You're designing the visible top of a folding watch clasp. Datum: centre of the wrist arc, x toward the bracelet end, z up.

Inside it takes an 18 mm bracelet end on a spring bar with 0.9 mm tips, movable over at least 8 mm in steps of 4 mm or less. The bar pulls with 200 N toward +x.

A 1.2 mm hinge pin crosses at (-2.0, 53.1), its ends flared flush with the outside. Push buttons, 5.6 × 1.0 mm, come out through both sides at (3.25, 52.9). They run in a steel housing, 18.2 mm long and up to z = 54.1, welded in between the sides. A folded blade lies below, top at radius 51.45. Two lugs for the safety lock's pin stand in line with the sides, at x = -9.1 to -5.9 and up to z = 53.25.

A safety lock folds over the top: its bridge lands at z = 55.3 from x = 0.9 to 5.6, or from x = -1.1 where it widens into the arms, and its arms pass at y = ±10.0. The arms' heels turn in through the plane of the sides. As the lock opens and is pressed back they sweep as far as x = -3.6, and at z = 53.4 the sides must stop them. A fingernail must get under its edge at x = 6 to 7. Skin, sea water, 60,000 a year.

Sides, top and recesses can all come from one 0.8 mm sheet, which at this volume is far cheaper than milling. The sides stand 18.2 mm apart inside and 19.8 mm outside, so the lock's arms clear by 0.1 mm. From x = -3.4 toward the lugs the sides end at z = 53.4. That is 0.15 mm above the lugs, leaves the heels 0.2 mm in front, and gives them their stop.

The top has a sunken seat at z = 55.3 with 50° slopes, and beside it a pocket 0.4 mm deeper for the nail.

Pivot holes and button slots sit close under the top, so the bends must be tight: 0.4 mm inside. That stretches the outer skin by 0.8 / 1.6 = 50%. Annealed 316L can take it in stages: draw with wide radii, anneal, then restrike. It also welds to the steel housing.

Button slots of 5.8 × 1.2 mm and the bracelet's holes are pierced after forming. The pivot holes are then drilled and countersunk for the flared pin. Four pairs of 1.0 mm holes at 3.3 mm pitch give 9.9 mm of adjustment. Each bears 100 / (0.9 × 0.8) = 139 MPa.

The part in CadQuery (millimetres):

```python
"""Cover."""

import cadquery as cq
from math import cos, radians, sin, tan


def polar(radius, angle, centre=(0, 0)):
    """A place in the side view; the angle counts from straight up toward +x."""
    return (centre[0] + radius * sin(radians(angle)), centre[1] + radius * cos(radians(angle)))


WRIST_R = 50
PLAY = 0.1
THICK = 0.8
THIN = 0.6
PIN_D = 1.2                                                           # shanks
PIN_HOLE = PIN_D + PLAY
PIN_HEAD_D, PIN_RIM = 1.6, 0.05
PIN_SINK = PIN_HEAD_D + 2 * PIN_RIM
CURL_PLAY = 0.05                                                      # of a pin in the blade's rolled end; here it only helps to set FLOOR_Z
CURL_R = (PIN_D + CURL_PLAY + THIN) / 2
COVER_PIN = (-2, 53.1)
HINGE_R, HINGE_A = 50.9, 38.5
HINGE_PIN = polar(HINGE_R, HINGE_A)
FLOOR_Z = HINGE_PIN[1] - CURL_R - THIN / 2
BRACELET_W = 18                                                       # standard 18 mm bracelet end
INSIDE_Y = BRACELET_W / 2 + PLAY
INNER_R = THICK / 2                                                   # inside every bend of the cover, restruck after annealing
COVER_Y, EDGE_R = INSIDE_Y + THICK, INNER_R + THICK
NOSE_C, NOSE_R, NOSE_A = (-3.8, 46.1), 10, -31
PANEL_C, PANEL_R, PANEL_A = (4, 16), 40, 30
SEAT_X0, SEAT_X1, SEAT_Z = -1.9, 6.1, 55.3
SEAT_SLOPE = 50
POCKET = [(6.7, 3.6), (7.4, 3.7), (8.6, 2.5)]
POCKET_Z, POCKET_DRAFT, POCKET_R = 54.9, 52, 0.1
WALL_R, WALL_TAIL_R = 51.6, 2.5
WALL_NOTCH, WALL_NOTCH_R = (-3.4, 53.4), 0.6
ADJUST_D, ADJUST_R, ADJUST_A, ADJUST_STEP, ADJUST_N = 1.0, 53.1, 12.3, 3.55, 4  # for standard spring bars with 0.9 tips
ADJUST_HOLES = [polar(ADJUST_R, ADJUST_A + i * ADJUST_STEP) for i in range(ADJUST_N)]
BUTTON = (3.25, 52.9)
PLATE_W, PLATE_T = 5.6, 1.0
BUTTON_SLOT = (PLATE_W + 2 * PLAY, PLATE_T + 2 * PLAY)
LOCK_Y = COVER_Y + PLAY + THIN


def near(a, b):
    """Selects the items of a sketch that are nearest to two places."""
    return cq.selectors.NearestToPointSelector((*a, 0)) + cq.selectors.NearestToPointSelector((*b, 0))


def cover_form(inset):
    """All that lies under the cover's outer face (inset 0) or its inner face (inset THICK)."""
    nose = [polar(NOSE_R, a, NOSE_C) for a in (NOSE_A - 15, 0, 18)]
    panel = [polar(PANEL_R, a, PANEL_C) for a in (0, 15, PANEL_A + 5)]
    seat = [(SEAT_X0, SEAT_Z), (SEAT_X1, SEAT_Z)]
    outline = (
        cq.Workplane("XY")
        .moveTo(*nose[0])
        .threePointArc(nose[1], nose[2])
        .lineTo(*panel[0])
        .threePointArc(panel[1], panel[2])
        .lineTo(panel[-1][0], FLOOR_Z)
        .lineTo(nose[0][0], FLOOR_Z)
        .close()
        .val()
    )
    profile = (
        cq.Sketch()
        .face(outline)
        .polygon([*seat, polar(4, 90 - SEAT_SLOPE, seat[1]), polar(4, SEAT_SLOPE - 90, seat[0]), seat[0]], mode="s")
        .vertices(">>Y or >>Y[-2]")
        .fillet(EDGE_R)
        .reset()
        .vertices(near(*seat))
        .fillet(INNER_R)
        .reset()
    )
    if inset:
        profile = cq.Sketch().face(profile.wires().val().offset2D(-inset, "intersection")[0])

    form = (
        cq.Workplane("XZ", origin=(0, COVER_Y - inset, 0))
        .placeSketch(profile)
        .extrude(2 * (COVER_Y - inset))
    )
    form = (
        form.faces("<Y or >Y")
        .edges()
        .filter(lambda e: e.Center().z > WRIST_R - 2)
        .fillet(EDGE_R - inset)
    )

    # nail pocket
    pocket = (
        cq.Workplane("XY", origin=(0, 0, POCKET_Z - inset))
        .polyline([(x, -y) for x, y in POCKET] + POCKET[::-1])
        .close()
        .offset2D(POCKET_R + inset * tan(radians(45 - POCKET_DRAFT / 2)))
        .extrude(2, taper=-POCKET_DRAFT)
    )
    form = form.cut(pocket)
    form = (
        form.edges()
        .filter(lambda e: all(v.Z > POCKET_Z - inset + PLAY and abs(v.Y) < COVER_Y * 0.6 for v in e.Vertices()))
        .fillet(EDGE_R - inset)
    )
    return form.faces("|Z").faces(">Z[-2]").edges().fillet(INNER_R + inset)


nose = polar((WALL_NOTCH[1] - NOSE_C[1]) / cos(radians(NOSE_A)), NOSE_A, NOSE_C)
wall = (
    cq.Sketch()
    .polygon([
        nose,
        WALL_NOTCH,
        (WALL_NOTCH[0], PANEL_C[1]),
        PANEL_C,
        polar(WRIST_R, PANEL_A, PANEL_C),
        polar(2 * NOSE_R, NOSE_A, NOSE_C),
        nose,
    ])
    .circle(WALL_R, mode="s")
    .vertices(near(WALL_NOTCH, (WALL_NOTCH[0], WALL_R)))
    .fillet(WALL_NOTCH_R)
    .reset()
    .vertices("<Y")
    .fillet(WALL_TAIL_R)
    .reset()
    .push(ADJUST_HOLES)
    .circle(ADJUST_D / 2, mode="s")
    .reset()
    .push([BUTTON])
    .rect(*BUTTON_SLOT, mode="s")
    .reset()
)

cover = (
    cover_form(0)
    .cut(cover_form(THICK))
    .intersect(cq.Workplane("XZ", origin=(0, LOCK_Y, 0)).placeSketch(wall).extrude(2 * LOCK_Y))
)
for plane, y in (("XZ", -COVER_Y), ("ZX", COVER_Y)):
    cover = (
        cover.copyWorkplane(cq.Workplane(plane, origin=(COVER_PIN[0], y, COVER_PIN[1])))
        .pushPoints([(0, 0)])
        .cskHole(PIN_HOLE, PIN_SINK, 90, 2 * THICK)
    )

result = cover
```
